A case handle is covered by two leather shells that meet in a seam round its outer edge. This part covers that seam, where the hand feels it, and should look like good case work.

The handle is a U. From the pin axis at its leg ends it reaches 63 mm out. It is 134 mm wide, with outer corners of 50 mm radius. The seam runs along the middle of the edge. The edge has a flat strip about 9 mm wide at the grip, narrowing to about 3 mm near the pins, with 6 mm roundings on both sides.

Each leg end turns between two metal ears, which leave 0.5 mm on either side and reach 5.5 mm from the pin axis. The band sees hand sweat and rubbing, but carries no load. 300 a year.

A strip of the same kind of leather as the shells bends round the U and feels right in the hand. It is 1 mm thick and 9 mm wide, so at the grip it lies completely on the flat. Near the pins the flat is narrower, and the edges have to be pressed down while the glue sets.

A 1 mm strip can't pass between leg and ear, where there is only 0.5 mm. So the band starts 6.5 mm from the pin axis, just beyond the reach of the ears. From end to end it is about 206 mm long.

Two rows of top-stitching, 56 stitches each, run 2.5 mm either side of the middle. That leaves 2 mm of leather outside each row. The strip is cut flat and then bent to the handle, which needs no forming tool.

The model, in FreeCAD:

```python
"""Outer band."""

import math

import FreeCAD as App
import Part
from FreeCAD import Vector

SKIN = 1
LEG_X = 59
LEG_W = 16
HANDLE_L = 63
HANDLE_OUTER_R = 50
BAND_W, BAND_START = 9, 6.5  # glued over the seam between the two wraps
STITCHES, STITCH_ROWS, STITCH_L, STITCH_W, STITCH_DEPTH = 56, (-2.5, 2.5), 2.5, 0.4, 0.3


def arch(x, y, radius):
    """The edges of an arch from its left foot over the top to its right foot."""
    cx, cy = x - radius, y - radius
    d = radius * math.sqrt(0.5)
    return [
        Part.LineSegment(Vector(-x, BAND_START, 0), Vector(-x, cy, 0)).toShape(),
        Part.Arc(Vector(-x, cy, 0), Vector(-cx - d, cy + d, 0), Vector(-cx, y, 0)).toShape(),
        Part.LineSegment(Vector(-cx, y, 0), Vector(cx, y, 0)).toShape(),
        Part.Arc(Vector(cx, y, 0), Vector(cx + d, cy + d, 0), Vector(x, cy, 0)).toShape(),
        Part.LineSegment(Vector(x, cy, 0), Vector(x, BAND_START, 0)).toShape(),
    ]


def band(half_width, reach, radius):
    """A strip of leather along the handle's seam, by the sizes of its hollow side."""
    hollow = arch(half_width, reach, radius)
    outside = arch(half_width + SKIN, reach + SKIN, radius + SKIN)
    left_end, right_end = [
        Part.LineSegment(
            Vector(side * half_width, BAND_START, 0),
            Vector(side * (half_width + SKIN), BAND_START, 0),
        ).toShape()
        for side in (-1, 1)
    ]
    profile = Part.Face(Part.Wire(outside + [right_end] + hollow[::-1] + [left_end]))
    profile.translate(Vector(0, 0, -BAND_W / 2))
    return profile.extrude(Vector(0, 0, BAND_W))


def place_along(edges, distance):
    """The placement at a distance along the edges, with x along the tangent."""
    for edge in edges:
        if distance <= edge.Length:
            break
        distance -= edge.Length
    t = edge.getParameterByLength(distance)
    return App.Placement(edge.valueAt(t), App.Rotation(Vector(1, 0, 0), edge.tangentAt(t)))


OUTER_BAND = (LEG_X + LEG_W / 2, HANDLE_L, HANDLE_OUTER_R)

# Its two rows of top-stitching are drawn as the dents in which the thread lies
x, y, radius = (size + SKIN / 2 for size in OUTER_BAND)
middle = arch(x, y, radius)
length = sum(edge.Length for edge in middle)
steps = [(k + 0.5) / STITCHES for k in range(STITCHES)]
dents = []
for t in steps:
    placement = place_along(middle, t * length)
    for z in STITCH_ROWS:
        stitch = Part.makeBox(
            STITCH_L,
            2 * STITCH_DEPTH,
            STITCH_W,
            Vector(-STITCH_L / 2, SKIN / 2 - STITCH_DEPTH, z - STITCH_W / 2),
        )
        stitch.Placement = placement
        dents.append(stitch)

result = band(*OUTER_BAND).cut(Part.makeCompound(dents))
Part.show(result)
```
